- Carries the two ankle motors upright inside a robot's shin and ties the shin's side plates together. Four a year.
- Datum: the motors' mounting faces, midway between the side plates.
- Motors: 40 mm across, 0.55 kg and 0.41 N m peak each, axes 22 either side of the middle. Centring rim 15 across and 2 high; four M3 threads, 6 deep, on a 28 circle at 45 degrees.
- Couplings end 11 below the datum.
- Side plates: 100 apart, each with M4 screws 17, and 4 mm dowels 8, in front of and behind the motor axes, all 4 below the datum.
- A board tray in front and a guard behind each rest on a face 28 from the motor axes, with one M3 screw in the middle.

Height is the scarce thing: 11 mm lie between motor faces and couplings. An 8 mm plate leaves 3 mm of air, and still has 2 mm of metal above and below the M4 threads in its ends.

The loads are small, so 6061 will do. The plate is milled from a block, 100 x 56 mm. All four edges are working faces: the ends meet the side plates, and front and back carry the tray and the guard.

Two 15 mm bores centre the motors and let their shafts through. Because they are cut in the same piece, the motors keep their 44 mm spacing. The M3 x 12 motor screws go in from below and reach 4 mm into the motors.

Two dowels at each end fix the plate's height and angle. Their holes are reamed together with the side plates, and the M4 screws only clamp.

The part in CadQuery (millimetres):

```python
"""Shin motor plate. The motors stand on its top face, z = 52, so z = 0 lies 52 below the datum; -y is the front."""

import cadquery as cq

BOTH = (-1, 1)
CLEAR = {2: 2.4, 2.5: 2.9, 3: 3.4, 4: 4.5, 5: 5.5, 6: 6.6}
LEAD_IN = 0.5
SHIN_INSIDE = 50
BLOCK_DEPTH, BLOCK_SCREW_Y, BLOCK_DOWEL_Y, BLOCK_DOWEL_IN = 28, 17, 8, 6
ANKLE_DRIVE_X = 22
MOTOR_PLATE = (44, 52)
ANKLE_MOTOR = (15, 28, 3)  # pilot, pcd, m


def middle(span):
    return (span[0] + span[1]) / 2


def cross_block(half, span, depth):
    height = span[1] - span[0]
    body = cq.Workplane("XY", origin=(0, 0, middle(span))).box(2 * half, 2 * depth, height)
    for side, s in (("<X", -1), (">X", 1)):
        origin = (s * half, 0, middle(span))
        body = (
            body.faces(side).workplane(origin=origin)
            .pushPoints([(t * BLOCK_SCREW_Y, 0) for t in BOTH])
            .hole(4, 12)
            .faces(side).workplane(origin=origin)
            .pushPoints([(t * BLOCK_DOWEL_Y, 0) for t in BOTH])
            .cskHole(4, 4 + 2 * LEAD_IN, 90, BLOCK_DOWEL_IN + 1.5)
        )
    return body


def drive_block(half, span, depth):
    """It carries the driver tray in front and the guard behind."""
    body = cross_block(half, span, depth)
    for side, s in (("<Y", -1), (">Y", 1)):
        body = body.faces(side).workplane(origin=(0, s * depth, middle(span))).hole(3, 9)
    return body


def motor_plate(half, screws, motor):
    pilot, pcd, m = motor
    top = MOTOR_PLATE[1]
    body = drive_block(half, MOTOR_PLATE, BLOCK_DEPTH)
    for x in screws:
        body = (
            body.faces(">Z").workplane(origin=(x, 0, top))
            .cskHole(pilot, pilot + 2 * LEAD_IN, 90)
            .faces(">Z").workplane(origin=(x, 0, top))
            .polarArray(pcd / 2, 45, 360, 4)
            .hole(CLEAR[m])
        )
    return body


ANKLE_SCREWS = (-ANKLE_DRIVE_X, ANKLE_DRIVE_X)

result = motor_plate(SHIN_INSIDE, ANKLE_SCREWS, ANKLE_MOTOR)
```
